- Fixed axle of a driven field robot wheel, with motor and gears on it and the leads led out through it.
- Positions in mm from the tyre's middle, outboard positive.
- Bracket: hole 25, -108 to -102. Torque plate: 21 square, -120 to -108, then an M20 x 1.5 nut 24 high.
- Inboard bearing: bore 25, -89 to -74. A sleeve fills the space to the bracket.
- Motor support: bore 25, -56 to -42, 4 mm key.
- Rotor bearings: bore 20, -36 to -29 and -18 to -11. A gear of 21 bore turns from -6 to 17.5.
- Gear carrier: 16 square, 35 to 44.5. Outboard bearing: bore 15, 47 to 58.
- Inboard end: cable socket M12 x 1. Leads leave between -74 and -56.
- Loads: 648 N up and 366 N sideways at the ground, 250 below; 106 N m from the carrier.
- 100 a year.

The outboard bearing takes (648 x 81.5 + 366 x 250) / 134 = 1.08 kN. At the shoulder of the 20 mm seat, 88.5 mm inboard, that bends the axle with 121 MPa. The carrier's torque puts about 130 MPa of shear into the 16 mm square. Heat-treated 42CrMo4 carries both with room for shocks, so the axle is turned from bar that is already treated. Only its bearing seats are ground, between centres. A plain outboard end would give the grinder's centre no hold, so it has a 60-degree centre hole with a 5.3 mm mouth. At the cable bore's mouth the centre would run on the sharp edge of the 12 mm socket thread, so a 60-degree chamfer opens it to 13 mm. That gives 0.5 mm of whole cone all round outside the thread, and leaves 2.3 mm of flat face for the socket.

Diameters step down outboard, 25, 23.5, 20 and 15 mm, so motor support, rotor and carrier go on in turn. Circlip grooves hold rotor and carrier.

A 32 mm collar from -74 to -56 is the shoulder for bearing and motor support. The leads leave there, through a 10 x 14 mm slot where the metal is thickest. The 11 mm cable bore ends at the slot, so the slender outboard part stays solid.

The part in build123d (millimetres):

```python
"""Axle."""

import math
from build123d import *

TIGHT = 0.01  # k5 seats of inner rings, on the diameter
FLOATING = 0.02  # g6 seats of the inner rings that slide on
PRESS = 0.04  # press fits, on the diameter
SLIP = 0.05  # sliding and bonded fits, on the diameter
LEAD = 0.5  # lead-in chamfer
INNER_BEARING = (25, 52, 15)
OUTER_BEARING = (15, 35, 11)
ROTOR_BEARING = (20, 32, 7)
INNER_BEARING_Z = -89
COLLAR = (-74, -56)
COLLAR_D = 32
AXLE_END = (-146, 60)
AXLE_THREAD = (20, 1.5)
THREAD_RELIEF = (17.6, 3)
JOURNAL_START = -119
AXLE_SQUARE = 21
FLATS_END = -107
CABLE_BORE = 11
SOCKET_THREAD = (12, 1, 10)  # in the axle's end: diameter, pitch, depth
BORE_CENTRE_D = 13  # 60-degree chamfer at the cable bore's mouth, wider than the thread, for grinding between centres
CENTRE_HOLE = (2.5, 5.3, 5.5)  # its 60-degree partner in the outboard end: pilot, mouth, depth without the drill's point
LEAD_SLOT = (10, 14)
LEAD_SLOT_Z = -65
SUPPORT_KEY = (4, 10, 2.5, 1.8)  # DIN 6885: width, length, depth in the shaft, depth in the hub
SUPPORT_HUB = (36, -42)
SUPPORT_KEY_Z = (COLLAR[1] + SUPPORT_HUB[1]) / 2
ROTOR_SHOULDER_D = 23.5
ROTOR_BEARING_Z = (-36, -18)
ROTOR_CLIP = (-11, 19, 1.3)  # groove of DIN 471 20 x 1.2: z, diameter, width
CARRIER_Z = 35
CARRIER_T = 9.5
CARRIER_TOP = CARRIER_Z + CARRIER_T
CARRIER_SQUARE = 16
CARRIER_CLIP = (CARRIER_TOP, 14.3, 1.1)  # groove of DIN 471 15 x 1


def corners(points):
    """Works a closed list of corners out to (u, v, r), where r is the arc that ends there (anticlockwise above 0).
    A corner's third number is its radius, or its chamfer if below 0."""
    path = []
    for before, here, after in zip([points[-1], *points], points, [*points[1:], points[0]]):
        size = here[2] if len(here) > 2 else 0
        if not size:
            path.append((here[0], here[1], 0))
            continue
        at = Vector(*here[:2])
        back, on = (Vector(*before[:2]) - at).normalized(), (Vector(*after[:2]) - at).normalized()
        reach = -size if size < 0 else size / math.tan(math.acos(back.dot(on)) / 2)
        a, b = at + back * reach, at + on * reach
        path += [(a.X, a.Y, 0), (b.X, b.Y, math.copysign(size, on.cross(back).Z) if size > 0 else 0)]
    return path


def outline(points, plane=Plane.XY):
    """The face inside the corners."""
    path, edges = corners(points), []
    for (u0, v0, _), (u1, v1, r) in zip([path[-1], *path], path):
        a, b = Vector(u0, v0), Vector(u1, v1)
        if r:
            bulge = math.copysign(abs(r) - math.sqrt(r * r - (b - a).length ** 2 / 4), r)
            edges.append(Edge.make_three_point_arc(a, (a + b) / 2 + (b - a).normalized().cross(Vector(0, 0, bulge)), b))
        elif (b - a).length > 1e-6:
            edges.append(Edge.make_line(a, b))
    face = Face(Wire(edges))
    return plane * (face if face.normal_at().Z > 0 else -face)


def section(points):
    """Half section (radius, z) of a round piece."""
    return outline(points, Plane.XZ)


def level(z):
    return Plane.XY.offset(z)


def across(x):
    """Plane along the axle, square to x; its u is y and its v is z."""
    return Plane.YZ.offset(x)


JOURNAL_R = (INNER_BEARING[0] - SLIP) / 2
SUPPORT_SEAT_R = (INNER_BEARING[0] + PRESS) / 2
SHAFT_R = (ROTOR_BEARING[0] - SLIP) / 2
END_R = (OUTER_BEARING[0] - FLOATING) / 2  # the wheel's cover draws off with the outboard bearing in it, for service of the gears
ROTOR_SEAT_R = (ROTOR_BEARING[0] - FLOATING) / 2  # the rotor slides on by hand; shoulder and circlip hold its two inner rings
CABLE_BORE_END = LEAD_SLOT_Z + LEAD_SLOT[1] / 2
AXLE_INBOARD = [(AXLE_THREAD[0] / 2, AXLE_END[0], -1.2), (AXLE_THREAD[0] / 2, JOURNAL_START), (JOURNAL_R, JOURNAL_START, -LEAD), (JOURNAL_R, INNER_BEARING_Z - 1),
                ((INNER_BEARING[0] + TIGHT) / 2, INNER_BEARING_Z), ((INNER_BEARING[0] + TIGHT) / 2, COLLAR[0]), (COLLAR_D / 2, COLLAR[0], -LEAD)]
AXLE_OUTBOARD = [(END_R, AXLE_END[1], -LEAD), (END_R, CARRIER_TOP), (SHAFT_R, CARRIER_TOP, -LEAD), (SHAFT_R, ROTOR_CLIP[0] + 5),
                 (ROTOR_SEAT_R, ROTOR_CLIP[0] + 4), (ROTOR_SEAT_R, ROTOR_BEARING_Z[0]), (ROTOR_SHOULDER_D / 2, ROTOR_BEARING_Z[0]), (ROTOR_SHOULDER_D / 2, SUPPORT_HUB[1]),
                 (SUPPORT_SEAT_R, SUPPORT_HUB[1], -LEAD), (SUPPORT_SEAT_R, COLLAR[1]), (COLLAR_D / 2, COLLAR[1], -LEAD)]
AXLE_GROOVES = [(JOURNAL_START - THREAD_RELIEF[1], *THREAD_RELIEF), ROTOR_CLIP, CARRIER_CLIP]
SUPPORT_KEY_FLOOR = INNER_BEARING[0] / 2 - SUPPORT_KEY[2]

point = CABLE_BORE / 2 * math.tan(math.radians(20))
mouth, thread_end = SOCKET_THREAD[0] / 2, AXLE_END[0] + SOCKET_THREAD[2]
cone = math.tan(math.radians(60))  # length of a 60-degree centre's cone for each mm of radius
pilot, centre, pilot_end = CENTRE_HOLE[0] / 2, CENTRE_HOLE[1] / 2, AXLE_END[1] - CENTRE_HOLE[2]
with BuildPart() as axle:
    revolve(section([(0, CABLE_BORE_END + point), (CABLE_BORE / 2, CABLE_BORE_END), (CABLE_BORE / 2, thread_end), (mouth, thread_end),
                     (mouth, AXLE_END[0] + (BORE_CENTRE_D / 2 - mouth) * cone), (BORE_CENTRE_D / 2, AXLE_END[0]),
                     *AXLE_INBOARD, *AXLE_OUTBOARD[::-1], (centre, AXLE_END[1]), (pilot, AXLE_END[1] - (centre - pilot) * cone),
                     (pilot, pilot_end), (0, pilot_end - pilot / cone)]), Axis.Z)
    for z, floor, wide in AXLE_GROOVES:
        revolve(section([(floor / 2, z), (COLLAR_D / 2, z), (COLLAR_D / 2, z + wide), (floor / 2, z + wide)]), Axis.Z, mode=Mode.SUBTRACT)
    for square, start, end in ((AXLE_SQUARE, JOURNAL_START, FLATS_END), (CARRIER_SQUARE, CARRIER_Z, CARRIER_TOP)):
        with BuildSketch(level(start)):
            with PolarLocations((square - SLIP) / 2 + 5, 4):
                Rectangle(10, COLLAR_D)
        extrude(amount=end - start, mode=Mode.SUBTRACT)
    with BuildSketch(Plane.YZ):  # the leads leave the bore here
        with Locations((0, LEAD_SLOT_Z)):
            SlotOverall(LEAD_SLOT[1], LEAD_SLOT[0], rotation=90)
    extrude(amount=COLLAR_D, mode=Mode.SUBTRACT)
    with BuildSketch(across(-SUPPORT_KEY_FLOOR)):
        with Locations((0, SUPPORT_KEY_Z)):
            SlotOverall(SUPPORT_KEY[1], SUPPORT_KEY[0], rotation=90)
    extrude(amount=-5, mode=Mode.SUBTRACT)

result = axle.part
```
